On a robot's mast, a marker block is clamped between a jaw that rises and a fixed one above it. You have the fixed one.

It bolts upright to a hub; take the hub's axis as datum. The hub's face is 34 mm across, with four M4 threads on a 26 mm circle, at top, bottom and sides, and a central pin of 8 mm that stands 11 mm out. The lower jaw is 122 mm wide. Its crown normally stops 26 mm below the datum and can never come nearer than 22 mm. Blocks are 10 mm thick or more and must be gripped. A motor mount begins 39 mm above the datum.

The squeeze is 30 N, but on a hard block it may reach an estimated 185 N, as much as 48 mm off centre, and the lift's screw holds that until it backs off. It works outdoors beside a metal detector. One a robot, five robots a year.

The height follows from the grip. At 35 mm the paddle covers the 34 mm hub, and its lower edge lies 17.5 mm below the axis. That leaves 8.5 mm to the crown at its normal stop, so a 10 mm block is held, and 4.5 mm at the very end, so the jaws never meet.

I mill it from 6 mm PA6 as a bar with round ends, 176 mm long, which overhangs the lower jaw by 27 mm a side. The worst squeeze, 185 N at 48 mm, makes 8.9 N m, or about 170 N on each of the four screws. The direct push adds 46 N to each, so a side screw takes up to 217 N. That presses the nylon with roughly 12 MPa.

The screw holes are countersunk to 7.6 mm, which takes 1.8 mm of an M4 head, and an 8.1 mm hole sits over the pin. The M4 x 12 screws don't sit quite flush: heads to DIN 965 are 2.2 mm deep and stand up to 0.4 mm proud, those to ISO 7046 are 2.7 mm deep and stand up to 0.9 mm proud. Either will do, as blocks meet the paddle's lower edge, and the pin stands 5 mm out of the face anyway. Don't widen the countersinks to sink the heads: DIN 965 would need 8.4 mm, which leaves only 0.3 mm to the paddle's edge, and ISO 7046 9.4 mm, which cuts through it. Two small dimples mark the front, 71 mm to each side.

The model, in build123d:

```python
"""Upper paddle, drawn lying on its back: z is the hub's axis, the hub's face is at z = 0, and y points up."""

import math
from typing import NamedTuple
from build123d import *

CLEAR = {2: 2.4, 3: 3.4, 4: 4.5, 8: 8.5}
SINK = {3: 6.8, 4: 9.1}  # for ISO 10642 heads
DRILL_POINT = 118
PADDLE_SCREW_R = 13
UPPER_PIN = (8, 5)
PADDLE, UPPER_PADDLE, UPPER_MARK = 6, (176, 35), 71
PADDLE_SCREW_HEAD = 7.5


def toward(angle, length=1.0):
    return Vector(math.cos(math.radians(angle)), math.sin(math.radians(angle))) * length


SIDES = (-1, 1)
DOWN = (0, 0, -1)


class Drilling(NamedTuple):
    """A hole of diameter d and full depth; tapped to thread depth if tap is given, countersunk to sink, reamed to ream."""

    at: tuple
    along: tuple
    d: float
    depth: float
    tap: int = 0
    thread: float = 0
    sink: float = 0
    point: float = DRILL_POINT
    ream: float = 0


def clearance(at, along, m, depth, sunk=False):
    return Drilling(tuple(at), tuple(along), CLEAR[m], depth + 0.5, sink=SINK[m] if sunk else 0)


def drill(holes):
    """Cuts the holes from the part that is being built."""
    cutters = []
    for hole in holes:
        r, axis = (hole.ream or hole.d) / 2, Plane(origin=hole.at, z_dir=hole.along)
        mouth = max(hole.tap / 2, r)
        profile = [(0, 0), (hole.sink / 2, 0), (mouth, hole.sink / 2 - mouth)] if hole.sink else [(0, 0), (mouth, 0)]
        profile += [(mouth, hole.thread), (r, hole.thread)] if hole.tap else []
        profile += [(r, hole.depth), (0, hole.depth + r / math.tan(math.radians(hole.point / 2)))]
        cutters.append(axis.location * Solid.revolve(Face(Wire.make_polygon([(x, 0, z) for x, z in profile])), 360, Axis.Z))
    for cutter in cutters:
        add(cutter, mode=Mode.SUBTRACT)


def rounds(d, low, high, at=((0, 0),), plane=Plane.XY, mode=Mode.ADD):
    """Extrudes circles from low to high along the plane's normal."""
    with BuildSketch(plane.offset(low)) as sketch:
        with Locations(*at):
            Circle(d / 2)
    extrude(sketch.sketch, high - low, dir=plane.z_dir, mode=mode)


PADDLE_SCREWS = [tuple(toward(a, PADDLE_SCREW_R))[:2] for a in range(0, 360, 90)]
PADDLE_HOLES = [clearance((x, y, PADDLE), DOWN, 4, PADDLE)._replace(sink=PADDLE_SCREW_HEAD + 0.1) for x, y in PADDLE_SCREWS]
UPPER_MARKS = [(s * UPPER_MARK, 0) for s in SIDES]
MARK_D = 3


def finish_paddle(pin, marks):
    rounds(pin[0] + 0.1, 0, PADDLE, mode=Mode.SUBTRACT)
    drill(PADDLE_HOLES)
    with Locations([(x, y, PADDLE) for x, y in marks]):
        Cone(0, MARK_D / 2, MARK_D / 2, align=(Align.CENTER, Align.CENTER, Align.MAX), mode=Mode.SUBTRACT)


with BuildPart() as paddle:
    with BuildSketch():
        SlotOverall(*UPPER_PADDLE)
    extrude(amount=PADDLE)
    finish_paddle(UPPER_PIN, UPPER_MARKS)

result = paddle.part
```
